Two identical sheets, stacked, separate corrosive process gas (vacuum to 15 bar, 150 °C) from the room in a valve that makes a million strokes a year. Taking the body's clamping ledge as z = 0, their rims are gripped between 18.2 and 19.5 mm across, in a 20 mm recess, and they are free to flex inside that. A button with a 45 mm crown presses their middle onto a 7 mm seat crest at z = 0.29; its lowest point is at z = 0.35 when shut and 0.80 when open, and the sheets, fastened to nothing, must rise after it by themselves. Allow 0.2 mm for the pair between button and seat. Yearly need: 6,000 sheets.

The sheet has to be its own return spring, so it is a shallow dome of hard, cold-rolled C-22, which also withstands the gas. Each is 0.1 mm thick: a single 0.2 mm sheet would see twice the bending stress at the same deflection.

The free dome is 0.65 mm high. Stacked, the pair would reach z = 0.85, so the open button at 0.80 still touches it. Shut, the underside of the middle is at 0.15, still above the rim plane, so the dome does not snap through.

The disc is 19.7 mm across, which leaves 0.15 mm all round in the recess. A 3 mm radius blends dome into rim and ends at about 18 mm, just inside the grip.

Blanks are punched from strip, stretched with the rim held and heat set. There are no holes. Fatigue life remains to be proved by a cycle test.

The part in build123d (millimetres):

```python
"""Diaphragm."""

from build123d import *

CHAMBER_D = 17.6
FOIL_D = 19.7
FOIL_T = 0.1
DOME_H = 0.65
DOME_BLEND = 3


def dome_line(height, face, rim_d):
    """Half the line of a dome that blends into a flat rim, lifted by face."""
    with BuildLine(mode=Mode.PRIVATE) as line:
        dome = TangentArc((0, height + face), (CHAMBER_D / 2, face), tangent=(1, 0))
        Line(dome @ 1, (rim_d / 2, face))
        fillet(line.vertices().sort_by(Axis.X)[1], DOME_BLEND)
    return line.edges()


with BuildPart() as p:
    with BuildSketch(Plane.XZ):
        with BuildLine():
            for face in (0, FOIL_T):
                add(dome_line(DOME_H, face, FOIL_D))
            Line((0, DOME_H), (0, DOME_H + FOIL_T))
            Line((FOIL_D / 2, 0), (FOIL_D / 2, FOIL_T))
        make_face()
    revolve(axis=Axis.Z)

result = p.part
```
